We need the inner half of a toy robot's left shin, 100,000 a year, for indoor use. Datum: the ankle axis, where it crosses the plane on which this half meets the outer one.

- Foot: swings ±10° about the ankle. Its 9.6 mm hole starts 15 mm inboard, and its side lies 22.6 mm inboard. A tongue 4 mm thick, centred on the plane, holds a centring spring 8 mm across and 14 long, 25 mm above the ankle.
- Thigh: a 9 mm tube, 69.5 mm above the ankle.
- Link: 3 mm thick, centred on the plane, on a 3 mm pin 15 mm behind the knee.
- Outer half: threaded for 2.6 mm screws at the ankle and at 20 behind, 38 up. At these two its bosses enter this half by 1.2 mm, 4.4 mm across. A third, 9 ahead and 44 up, also clamps a 2.4 mm kneecap tab.

Two 1 mm wires pass the knee. A child may push the sole sideways with 70 N, 111 mm below the knee; both halves share that.

Everything here turns about axes square to the joint plane, so I mould the half in ABS with its pull along them. Tubes, ribs and screw wells then need no slides. The wall is 2 mm.

The ankle tube starts at 9 mm and thickens with its draft, inside the foot's hole. A step to 11 mm, 23.4 mm inboard, limits the foot's side play.

A fork plate 4 mm thick reaches up to the knee. It starts 2 mm from the plane, so the two halves leave 4 mm for the 3 mm link, and the wires run down through the same gap. Two ribs brace its root. A ring 18 mm across surrounds its 9.24 mm hole, which turns on the thigh's tube.

Two more ribs take the ends of the centring spring, and stop short of the foot's tongue.

The sideways push sets the fork's size. It gives 7.8 N m. Plates 2.5 mm thick would lie 6.5 mm apart and take 1.2 kN, or 53 MPa on the tube. ABS yields near 45, so the hole would stretch. With a ring of 14.6 mm it would also tear: half of that force would pull on the 2.7 mm of plate in front of the hole, at 90 MPa.

At 4 mm the plates lie 8 mm apart and take 0.97 kN: 27 MPa on the tube. The 18 mm ring leaves 4.4 mm in front of the hole, which sees 28 MPa. At twice the wall's thickness the fork cools about four times as slowly and sets the moulding cycle; any sink marks lie hidden in the thigh.

This needs two neighbours. I ask the designer of the outer half for the same plate and ring. The fork's outer faces now lie 6 mm from the plane, so I ask the thigh's designer for 1.5 mm more room on either side than the thinner plates would need: both shoulders of the knee tube move back by that much, the mouth in the thigh's outer half gets that much deeper, and the edge of its inner half gets a notch 1.5 mm deep where the fork enters.

The model, in build123d:

```python
"""Left shin inner. x to the rear, y up from the floor, z to the robot's left; the brief's datum lies at y = 42."""

import math
from bisect import bisect
from collections import namedtuple
from functools import cache
from itertools import accumulate
from build123d import *

WALL, DRAFT, PIN_DRAFT = 2, 1, 0.6
FAR = 45  # further from a parting than any skin
SPIGOT = 1.2  # a screw boss enters its mate by this much
TAB = 1.3
Screw = namedtuple("Screw", "d length head pilot clear boss spigot well tube floor")
BIG = Screw(2.6, 8, 4.9, 2.05, 2.9, 5.8, 4.4, 5.6, 8.6, 1.8)
SMALL = Screw(2.2, 6.5, 4.2, 1.75, 2.5, 5, 3.8, 4.8, 7.6, 1.5)
Spring = namedtuple("Spring", "outer wire coils free")
ANKLE_COIL = Spring(8, 0.9, 4.5, 17.5)
ANKLE_Z = 42
KNEE_Z = 111.5
LINK_OFFSET = 15  # the link lies this far behind hip and knee
PIVOT = 9  # the tubes that ankle and knee turn on
CENTRING_D, CENTRING_LENGTH, ANKLE_SPRING_Z, TONGUE = ANKLE_COIL.outer, 14, 67, 2
SHIN = ((29, -30.5, 29, 28.7, 3.2, 3.2), (42, -30.5, 29, 29, 3.2, 3.2), (52, -28.5, 28, 28.3, 3, 3), (55, -25.5, 26, 25.5, 2.8, 2.8), (58, -22.5, 23.5, 22.7, 2.6, 2.6),
        (63, -21, 23.5, 22.7, 2.5, 2.5), (74, -21.5, 28, 26.5, 2.3, 2.4), (86, -22, 31, 30.2, 2.1, 2.4), (94, -21.5, 28, 27.5, 2.1, 2.4), (99, -20, 23, 23, 2.2, 2.6))
CUFF_EDGE, CUFF_TAB = [(-40, 42.5), (-27, 41.5), (-7, 34), (7, 34), (25, 43), (40, 43)], (7.5, 38)
CUFF_TONGUE = [(0, 36), (6, 36), (8.4, 44), (5.5, 53), (0, 53.2)]  # (z, y)
ANKLE_DISC, KNEECAP_SCREW, CALF_SCREW = (16, 30.8), (-9, 86), (20, 80)
FORK_GAP = 2
FORK = 6  # outer face of the fork's plate, whose 4 mm bear a sideways push on the sole
FORK_GUSSETS = (-1.5, 15)
PIN = 3
CUT = Mode.SUBTRACT


def sin(degrees):
    return math.sin(math.radians(degrees))


def cos(degrees):
    return math.cos(math.radians(degrees))


def tan(degrees):
    return math.tan(math.radians(degrees))


def oblong(x0, x1, y0, y1, radius=0):
    return [(x0, y0, radius), (x1, y0, radius), (x1, y1, radius), (x0, y1, radius)]


def outline(points, z=0, inset=0):
    """A closed wire through corners (x, y) or (x, y, radius), moved inward by inset."""
    turn = math.copysign(1, sum(a[0] * b[1] - a[1] * b[0] for a, b in zip(points, [*points[1:], points[0]])))
    corners = []
    for k, p in enumerate(points):
        here, last, after = (Vector(q[0], q[1], z) for q in (p, points[k - 1], points[(k + 1) % len(points)]))
        come, go = (here - last).normalized(), (after - here).normalized()
        here += Vector(-come.Y - go.Y, come.X + go.X) * (turn * inset / (1 + come.dot(go)))
        if len(p) < 3 or not p[2]:
            corners.append([here])
            continue
        bend = math.acos(come.dot(go))
        radius = max(p[2] - inset * math.copysign(1, turn * come.cross(go).Z), 0.15)
        leg = radius * math.tan(bend / 2)
        corners.append([here - come * leg, here + (go - come).normalized() * (radius / math.cos(bend / 2) - radius), here + go * leg])
    edges = []
    for corner, after in zip(corners, [*corners[1:], corners[0]]):
        edges += [Edge.make_three_point_arc(*corner)] if len(corner) > 1 else []
        edges.append(Edge.make_line(corner[-1], after[0]))
    return Wire(edges)


def stack(points, *levels):
    """A solid through one outline at several levels (z, inset)."""
    return Solid.make_loft([outline(points, z, inset) for z, inset in levels], ruled=True)


def block(points, z0, z1, draft=DRAFT, inset=0):
    """The outline at z0, narrowing by draft on its way to z1."""
    if not draft:
        return Solid.extrude(Face(outline(points, z0, inset)), (0, 0, z1 - z0))
    return stack(points, (z0, inset), (z1, inset + abs(z1 - z0) * tan(draft)))


def post(at, d, z0, z1, draft=-PIN_DRAFT):
    """A round post or core pin: d across at z0, thickening towards z1 unless the draft says otherwise."""
    base = Plane((at[0], at[1], z0), x_dir=(cos(20), sin(20), 0), z_dir=(0, 0, z1 - z0))
    if not draft:
        return Solid.make_cylinder(d / 2, abs(z1 - z0), base)
    return Solid.make_cone(d / 2, d / 2 - abs(z1 - z0) * tan(draft), abs(z1 - z0), base)


def rib(x0, x1, y0, y1, z0, z1):
    """A rib with these sizes at its crest z0, thickening towards its root z1."""
    return block(oblong(x0, x1, y0, y1), z0, z1, -PIN_DRAFT)


def turned(profile, at=(0, 0)):
    """A solid of revolution about z from corners (radius, z)."""
    face = Face(Plane.XZ * outline(profile))
    return Pos(at[0], at[1]) * Rot(0, 0, 20) * Solid.revolve(face, 360, Axis.Z)


def across(points, x0, x1):
    """An outline (z, y) drawn out along x."""
    return Solid.extrude(Face(Plane((x0, 0, 0), x_dir=(0, 0, 1), z_dir=(-1, 0, 0)) * outline(points)), (x1 - x0, 0, 0))


def traced(rows, count=240):
    """The rows on smooth curves that never overshoot them, in small steps."""
    steps = [math.hypot(b[0] - a[0], max(abs(b[i] - a[i]) for i in (1, 2))) for a, b in zip(rows, rows[1:])]
    rates = [[(v - u) / h for u, v in zip(a, b)] for a, b, h in zip(rows, rows[1:], steps)]
    slopes = [rates[0], *([2 * p * q / (p + q) if p * q > 0 else 0 for p, q in zip(a, b)] for a, b in zip(rates, rates[1:])), rates[-1]]
    out, k, passed = [], 0, 0
    for i in range(count + 1):
        while k < len(steps) - 1 and i * sum(steps) / count > passed + steps[k]:
            k, passed = k + 1, passed + steps[k]
        h = steps[k]
        t = (i * sum(steps) / count - passed) / h
        out.append([(1 + 2 * t) * (1 - t) ** 2 * a + t * (1 - t) ** 2 * h * p + t * t * (3 - 2 * t) * b + t * t * (t - 1) * h * q for a, b, p, q in zip(rows[k], rows[k + 1], slopes[k], slopes[k + 1])])
    return out


def between(table, column, value):
    k = min(max(bisect([row[column] for row in table], value), 1), len(table) - 1)
    a, b = table[k - 1], table[k]
    t = min(max((value - a[column]) / (b[column] - a[column]), 0), 1)
    return [u + (v - u) * t for u, v in zip(a, b)]


def moved_in(table, wall):
    """The traced rows of the surface that lies one wall further in (or out, if it is negative)."""
    first, last, way, out = table[0][0] + wall, table[-1][0] - wall, math.copysign(1, wall), []
    for k in range(121):
        y = first + (last - first) * (1 - cos(1.5 * k)) / 2
        ball = [(between(table, 0, y + wall * sin(a)), abs(wall) * cos(a)) for a in range(-90, 91, 10) if table[0][0] - 0.01 < y + wall * sin(a) < table[-1][0] + 0.01]
        x0, x1, high = (s * way * min(s * way * row[i] - reach for row, reach in ball) for i, s in ((1, -1), (2, 1), (3, 1)))
        out.append([y, x0, x1, high, *between(table, 0, y)[4:]])
    return out


def arch(y, x0, x1, high, n0, n1, side, sunk, lean, tilt):
    """Half a section at y, from x0 to x1 on the parting. n0, n1: how full its two shoulders are (2 an ellipse, 5 nearly square)."""
    half, fine = (x1 - x0) / 2, []
    lean = min(lean * high, 0.5 * half)
    for k in range(181):
        power = 2 / (n1 if k < 90 else n0)
        rise = sin(k) ** power if 0 < k < 180 else 0
        fine.append(((x0 + x1) / 2 + (half - lean * rise) * math.copysign(abs(cos(k)) ** power, cos(k)), (high + sunk) * rise - sunk))
    fine = [(*p, run) for p, run in zip(fine, accumulate((math.dist(a, b) for a, b in zip(fine, fine[1:])), initial=0))]
    step = fine[-1][2] / 12
    points = [Vector(x, y + tilt * z, side * z) for x, z, _ in (between(fine, 2, k * step) for k in range(13))]
    ways = [Vector(-lean, way * tilt * high, way * side * high).normalized() * step for way in (1, -1)]
    return Wire([Edge.make_spline(points, ways, parameters=list(range(13)), scale=False), Edge.make_line(points[-1], points[0])])


@cache
def shell(rows, side, wall=0, sunk=None, count=22):
    """A smooth half body on one side of z = 0 through rows (y, x0, x1, height, n0, n1), drafted all round.
    With wall: the room inside it, which reaches 0.5 past the parting, or a skin outside it."""
    table = moved_in(traced(rows), wall) if wall else traced(rows)
    runs = accumulate((math.hypot(b[0] - a[0], max(abs(b[i] - a[i]) for i in (1, 2, 3))) for a, b in zip(table, table[1:])), initial=0)
    table = [(*row, run) for row, run in zip(table, runs)]
    picked = [between(table, 6, k * table[-1][6] / (count - 1)) for k in range(count)]
    wires = []
    for k, row in enumerate(picked):
        a, b = picked[max(k - 1, 0)], picked[min(k + 1, count - 1)]
        steep = min(math.hypot(1, max(abs(b[1] - a[1]), abs(b[2] - a[2])) / (b[0] - a[0])), 3)
        tilt = tan(DRAFT) * (1 - 2 * (row[0] - table[0][0]) / (table[-1][0] - table[0][0]))
        wires.append(arch(*row[:6], side, (0.5 if wall > 0 else 0) if sunk is None else sunk, tan(2 * DRAFT) * steep, tilt))
    return Solid.make_loft(wires)


def height(rows, at):
    """How far the skin stands off the parting at its lowest, within 2 of a place."""
    table, heights = traced(rows), []
    for dx, dy in ((2, 0), (-2, 0), (0, 2), (0, -2)):
        _, x0, x1, high, n0, n1 = between(table, 0, at[1] + dy)
        off = (at[0] + dx - (x0 + x1) / 2) / ((x1 - x0) / 2 - tan(2 * DRAFT) * high)
        heights.append(high * max(1 - abs(off) ** (n1 if off > 0 else n0), 0) ** (1 / (n1 if off > 0 else n0)))
    return round(min(heights), 1)


def columns(spots, side, threaded, screw=BIG, gap=0):
    """The bosses of the threaded half, or the tubes of the other; gap leaves room for a tab between them."""
    return [post(at, screw.boss if threaded else screw.tube, side * gap, side * FAR) for at in spots]


def spigots(spots, side, threaded, screw=BIG):
    """The ends of the bosses, which reach past the parting and locate the other half."""
    return [post(at, screw.spigot, -side * SPIGOT, side * 0.5, 0) for at in spots if threaded]


def seat(screw=BIG):
    """Where the screw's head bears, measured into the half with the well."""
    return SPIGOT + 0.1 + screw.floor


def pilot(at, mouth, end, screw=SMALL):
    """The cored hole that a screw cuts its thread in."""
    return post(at, screw.pilot + 0.07, mouth + math.copysign(0.5, mouth - end), end, PIN_DRAFT)


def screw_holes(spots, side, threaded, rows=None, screw=BIG, deep=8):
    """Pilot holes, cored as far as the skin allows, or wells with their floors."""
    if threaded:
        return [pilot(at, -side * SPIGOT, side * (min(height(rows, at) - WALL, 18) if rows else deep), screw) for at in spots]
    floor, recess, mouth = seat(screw), SPIGOT + 0.1, screw.spigot / 2 + 0.1
    profile = [(0, recess - 1.5), (mouth + 0.3, recess - 1.5), (mouth, recess - 0.9), (mouth, recess), (screw.clear / 2, recess), (screw.clear / 2, floor), (screw.well / 2, floor), (screw.well / 2 + (FAR - floor) * tan(PIN_DRAFT), FAR), (0, FAR)]
    return [turned([(r, side * z) for r, z in profile], at) for at in spots]


def cheeks(at, side, z=0):
    """The ribs on one side of a centring spring: two that its ends bear on, and one that keeps it in its window."""
    end = CENTRING_LENGTH / 2
    ends = [block(oblong(at[0] + s * end, at[0] + s * (end + 1.4), at[1] - 4, at[1] + 4), z + side * (TONGUE + 0.3), side * FAR, -PIN_DRAFT) for s in (1, -1)]
    return [*ends, rib(at[0] - end - 0.7, at[0] + end + 0.7, at[1] - 0.6, at[1] + 0.6, z + side * (CENTRING_D / 2 + 0.2), side * FAR)]


@cache
def shin_half(side):
    """The outer half of the left shin (1), which takes the threads, or its inner half (-1)."""
    outer, ankle, knee, link = side > 0, (0, ANKLE_Z), (0, KNEE_Z), (LINK_OFFSET, KNEE_Z)
    tab_half, tab_y = CUFF_TAB
    with BuildPart() as shin:
        add(shell(SHIN, side, count=30))
        add([post(ankle, ANKLE_DISC[0], side * ANKLE_DISC[1], side * 27.5, -25), shell(SHIN, side, -0.8, count=30) & across([(side * z - side * (z == 0), y) for z, y in CUFF_TONGUE], -40, -20)])
        with BuildPart(mode=CUT):
            add(shell(SHIN, side, WALL, count=30))
            add(columns([CALF_SCREW], side, outer) + columns([KNEECAP_SCREW], side, outer, gap=TAB) + cheeks((0, ANKLE_SPRING_Z), side), mode=CUT)
            add([post(ankle, PIVOT, 0, side * FAR), post(ankle, PIVOT + 2, side * 23.4, side * FAR)], mode=CUT)
            add([rib(x - 0.6, x + 0.6, 87, 98, side * (FORK_GAP + 0.3), side * FAR) for x in FORK_GUSSETS], mode=CUT)
        with BuildPart(mode=CUT):  # the cuff's lower edge, with the tab over the instep
            add(block([*CUFF_EDGE, (40, 20), (-40, 20)], -side, side * FAR, -DRAFT, 0.3))
            add(across([(-side, tab_y - 0.1), (side * (tab_half - 1), tab_y + 0.1), (side * (tab_half + 1), 44), (-side, 44)], -40, -24), mode=CUT)
        add(spigots([CALF_SCREW, ankle], side, outer))
        with BuildSketch(Plane.XY.offset(side * FORK_GAP)):  # the fork that reaches up into the thigh
            Polygon((-6, 97.5), (LINK_OFFSET + 3, 97.5), (LINK_OFFSET + 4, KNEE_Z), (-6, KNEE_Z), align=None)
            with Locations(knee):
                Circle(9)  # leaves 4.4 in front of the hole, which would tear at 2.7
                Circle(PIVOT / 2 + (0.18 if outer else 0.12), mode=CUT)
            with Locations(link):
                Circle(4.2)
        extrude(amount=side * (FORK - FORK_GAP))
        add(post(link, 6, side * 6.5, side * (FORK - 0.5)))
        add(screw_holes([CALF_SCREW, KNEECAP_SCREW], side, outer, SHIN) + screw_holes([ankle], side, outer), mode=CUT)
        if outer:
            add(post(ankle, BIG.well, 9.5, FAR), mode=CUT)
        add([post(link, PIN + 0.02, 0, side * 5.2, 0), block(oblong(-26, -17, KNEECAP_SCREW[1] - 5.3, KNEECAP_SCREW[1] + 5.3), -side, side * (TAB + 0.35), 0)], mode=CUT)
        add(block(oblong(-6.3, LINK_OFFSET + 3.5, 96, 101), -side, side * FORK_GAP, 0), mode=CUT)  # for the wires
    return shin.part


result = shin_half(-1)
```
